A wire latch on a pot's lid needs something on the pot to snap under. Radii are from the pot's centre line, heights from its floor.

- Pot wall: 84 mm radius, with a flat 23 mm wide and 14 mm high at height 53.5. The rim's hem reaches radius 90.5 at height 76.5 and 91.1 at height 79.
- Latch pivot: radius 82.0, height 98.6.
- Latch noses: two, 11 mm apart, of 1.8 mm wire, each with an outer radius of 4.5 mm centred 27.9 mm from the pivot.
- In passing, the noses may be overlapped by 1.5 mm at most.
- They must come to rest past dead centre, still overlapped by 0.9 mm, with their centres at radius 96.1, height 74.6.
- At rest they pull up with about 17 N.
- The wire must slide without catching. Gloves and corn pass close by.
- Hot, greasy, washed by hand.
- Make 20,000 a year.

The wire wants a smooth round edge to ride over, so the strip's end is rolled into a bead 4.8 mm across, centred at radius 95.3 and height 80.5. There it overlaps the noses by 1.5 mm at dead centre and 0.9 mm at rest. The neck below the bead is the noses' stop.

The neck leans out 25° to clear the rim. It passes the hem with about 0.3 mm to spare, so the rim backs it up when the latch pushes it inward.

It is stamped from 1.2 mm DC01, 16 mm wide, which covers both noses. At rest the wire pulls toward its pivot, so 17 N up brings 17 × 14.1 / 24.0 = 10 N inward. The noses' centres are 12.3 mm out from the neck's root and 14.6 mm above it, which gives (17 × 12.3 + 10 × 14.6) / 3.84 mm³ = 92 MPa, against a yield of at least 140 MPa, cold. As the noses pass, the pull toward the pivot grows with the overlap, from 20 N to about 20 × 1.5 / 0.9 = 33 N, and its line runs 21.5 mm from the root: 33 × 21.5 / 3.84 mm³ = 185 MPa. That is over the yield, so the neck may stay bent inward a little, as far as the rim lets it. This peak, and the overlap that remains after it, are left for a test; if the noses no longer keep their 0.9 mm, the strip must be HC340LA, with a yield of at least 340 MPa.

The foot is 48 × 9 mm. Its middle lies on the flat, its wings follow the wall, and each of the three takes a spot weld. A baked coat goes on with the pot.

The model, in OpenSCAD:

```openscad
/*
Keeper. The origin is the middle of the flat on the pot's wall, at radius 83.2
and height 53.5; x runs up the pot and z outward.
*/

$fn = 96;

WALL_R = 84;
CURL_STRIP = 1.2;  // thickness of the strip
BEND_R = 1.2;  // inside
EDGE_R = 0.8;
FOOT_L = 48;
FOOT_W = 9;
FOOT_MID = 24;
WING_R = 3;
WING_FLAT = 2.5;
WING_TIP = 1.6;
NECK_ROOT = 6.5;
NECK_LEAN = 25;  // the neck leans out past the rim
KEEPER_W = 16;
KEEPER_L = 23.5;
KEEPER_WRAP = 260;  // the noses spring 1.5 to pass its bead, and stay 0.9 sprung

eps = 0.01;

function degrees(angle) = angle * 180 / PI;

// How far inside a wall of this radius the middle of a foot lies.
function flat_depth(radius) =
    let (land = degrees((FOOT_MID / 2 + WING_FLAT) / radius))
    radius * (1 - cos(land)) - WING_FLAT * sin(land);

// The point at this radius and angle (in degrees) about center.
function polar(center, radius, angle) = center + radius * [cos(angle), sin(angle)];

// The points of an arc about center, from one angle to another.
function arc(center, radius, from, to) =
    [for (i = [0:$fn]) polar(center, radius, from + (to - from) * i / $fn)];

// What a fillet takes from, or adds to, a square corner at the origin.
module corner() {
    difference() {
        translate([-eps, -eps]) square(EDGE_R + eps);
        translate([EDGE_R, EDGE_R]) circle(EDGE_R);
    }
}

// A foot on z = 0 for a wall of this radius. Each half, from its middle: flat, a knee, and then round the wall.
module foot(radius, strip) {
    land = degrees((FOOT_MID / 2 + WING_FLAT) / radius);
    tip = degrees((FOOT_L / 2 - WING_TIP) / radius);
    wall = [0, flat_depth(radius) - radius];
    wing = polar(wall, radius + strip / 2, 90 - land);
    knee_x = wing[0] - (strip / 2 - wing[1]) / tan(land);
    knee = [knee_x - (WING_R + strip / 2) * tan(land / 2), -WING_R];
    top_r = radius + strip;
    top_knee_r = WING_R + strip;
    tip_top = polar(polar(wall, top_r, 90 - tip), WING_TIP, -tip);
    tip_base = polar(polar(wall, radius, 90 - tip), WING_TIP, -tip);

    half = concat(
        [[0, strip]],
        arc(knee, top_knee_r, 90, 90 - land),
        arc(wall, top_r, 90 - land, 90 - tip),
        [tip_top, tip_base],
        arc(wall, radius, 90 - tip, 90 - land),
        arc(knee, WING_R, 90 - land, 90),
        [[0, 0]]
    );

    difference() {
        rotate([90, 0, 90])
            linear_extrude(FOOT_W, center = true)
                for (side = [0, 1]) mirror([side, 0]) polygon(half);

        // rounded corners of the tips
        for (side = [0, 1], edge = [0, 1])
            mirror([0, side, 0]) mirror([edge, 0, 0])
                translate([0, tip_base[0], tip_base[1]])
                    rotate([-tip, 0, 0])
                        translate([FOOT_W / 2, 0, -eps])
                            linear_extrude(strip + 2 * eps)
                                rotate(180) corner();
    }
}

// The neck passes just clear of the rim; the latch's noses spring under its rolled bead, past centre, and stop on the neck.
module keeper_tab() {
    mid_r = BEND_R + CURL_STRIP / 2;
    outer_r = BEND_R + CURL_STRIP;
    root = [NECK_ROOT, CURL_STRIP / 2];
    bend = [NECK_ROOT - mid_r * tan(NECK_LEAN / 2), outer_r];
    curl = polar(polar(root, KEEPER_L, NECK_LEAN), mid_r, NECK_LEAN + 90);
    start = NECK_LEAN - 90;
    end = start + KEEPER_WRAP;

    difference() {
        rotate([90, 0, 0])
            linear_extrude(KEEPER_W, center = true)
                polygon(concat(
                    [[0, 0]],
                    arc(bend, outer_r, -90, start),
                    arc(curl, outer_r, start, end),
                    arc(curl, BEND_R, end, start),
                    arc(bend, BEND_R, start, -90),
                    [[0, CURL_STRIP]]
                ));

        // rounded corners of the curl's end
        for (side = [0, 1])
            mirror([0, side, 0])
                translate([curl[0], 0, curl[1]])
                    rotate([0, -end, 0])
                        translate([BEND_R / 2, KEEPER_W / 2, 0])
                            rotate([90, 0, 90])
                                linear_extrude(outer_r - BEND_R / 2 + eps)
                                    rotate(180) corner();
    }
}

union() {
    foot(WALL_R, CURL_STRIP);
    keeper_tab();

    // fillets between the foot and the neck
    for (side = [0, 1])
        mirror([0, side, 0])
            translate([FOOT_W / 2, KEEPER_W / 2, 0])
                linear_extrude(CURL_STRIP) corner();
}
```
